- Fixed eye for the electric cylinder that tilts a plastering robot's blade.
- Datum: axis of the cylinder's pin.
- Pin: 10 mm, ground.
- Cylinder fork: slot 6.4 wide, open for 24 mm from the pin toward the cylinder's body.
- Base: flat face of an 8 mm S355 plate, 35 mm from the pin axis. On the side away from the cylinder the plate ends 18 mm past the pin.
- Load: along the cylinder, 7 to 8° off parallel to the base: 3,500 N moving, 6,000 N held at rest.
- Wet mortar.
- 200 a year.

The fork's slot sets the thickness: 6 mm, with 0.2 mm free on each side. The load runs almost along the base, so the tab works as a short upright cantilever and wants its width at the root.

There it is 34 mm wide, which leaves 1 mm of plate on the short side. That is too little for a fillet, so the weld runs along the tab's two flat faces. Held at rest, 6,000 × 35 = 210,000 N mm over 1,156 mm³ gives 182 MPa. S355 takes that with nearly a factor of two, and it welds to the same steel in the plate. Two fillets of 4 mm throat, full size over the whole 34 mm, have 2 × 4 × 34² / 6 = 1,541 mm³ and see 136 MPa.

Above the root the tab narrows to 25 mm at the pin, with 10 mm corners at its tip, and stays inside the fork's 24 mm throat.

It is lasered, and the hole is then reamed to 10 mm, because a burned hole would let the blade rattle.

The part in build123d (millimetres):

```python
"""Carrier tab."""

import math
from build123d import *

RIGHT = (1, 0, 0)
REAR = (0, 1, 0)
UP = (0, 0, 1)
CUT = Mode.SUBTRACT
CARRIER_Y = 62
CARRIER_T = 8
PITCH_PINS = [(-70, 40), (100, 19)]
PITCH_PIN_D = 10
TAB_T = 6


def at(point, way=UP, x=None):
    """A place whose z points along way."""
    return Plane(Vector(point), x_dir=x, z_dir=way).location


def outline(points, plane=Plane.XY):
    """A face through (u, v) or (u, v, corner radius)."""
    face = Face(Wire.make_polygon([(p[0], p[1], 0) for p in points]))
    for u, v, r in (p for p in points if len(p) > 2):
        face = face.fillet_2d(r, [min(face.vertices(), key=lambda c: math.dist((c.X, c.Y), (u, v)))])
    return face.moved(plane.location)


def both_sides(half):
    """An outline that is symmetric about u = 0, from its right half."""
    return [*half, *((-p[0], *p[1:]) for p in reversed(half))]


def pad(points, axis, span, mode=Mode.ADD):
    """Extrudes an outline along an axis from span[0] to span[1]. Its points are (x, y) along Z, (y, z) along X and (x, z) along Y."""
    plane, way = {"Z": (Plane.XY.offset(span[0]), UP), "X": (Plane.YZ.offset(span[0]), RIGHT), "Y": (Plane.XZ.offset(-span[0]), REAR)}[axis]
    extrude(outline(points, plane), span[1] - span[0], dir=way, mode=mode)


def rounds(points, way, d, length, mode=Mode.ADD):
    with Locations(*[at(p, way) for p in points]):
        Cylinder(d / 2, length, align=(Align.CENTER, Align.CENTER, Align.MIN), mode=mode)


def holes(points, way, d, depth):
    rounds(points, way, d, depth, CUT)


CARRIER_FACE = CARRIER_Y - CARRIER_T


def cylinder_tab(reach, half):
    """A tab that lies in a cylinder's fork: the pin is at the origin, the welded edge at y = -reach."""
    pad(both_sides([(half, -reach), (half, 4 - reach), (11, 11, 10)]), "Z", (-TAB_T / 2, TAB_T / 2))
    holes([(0, 0, -TAB_T / 2)], UP, PITCH_PIN_D, TAB_T)


with BuildPart() as tab:
    cylinder_tab(CARRIER_FACE - PITCH_PINS[1][1], 17)

result = tab.part
```
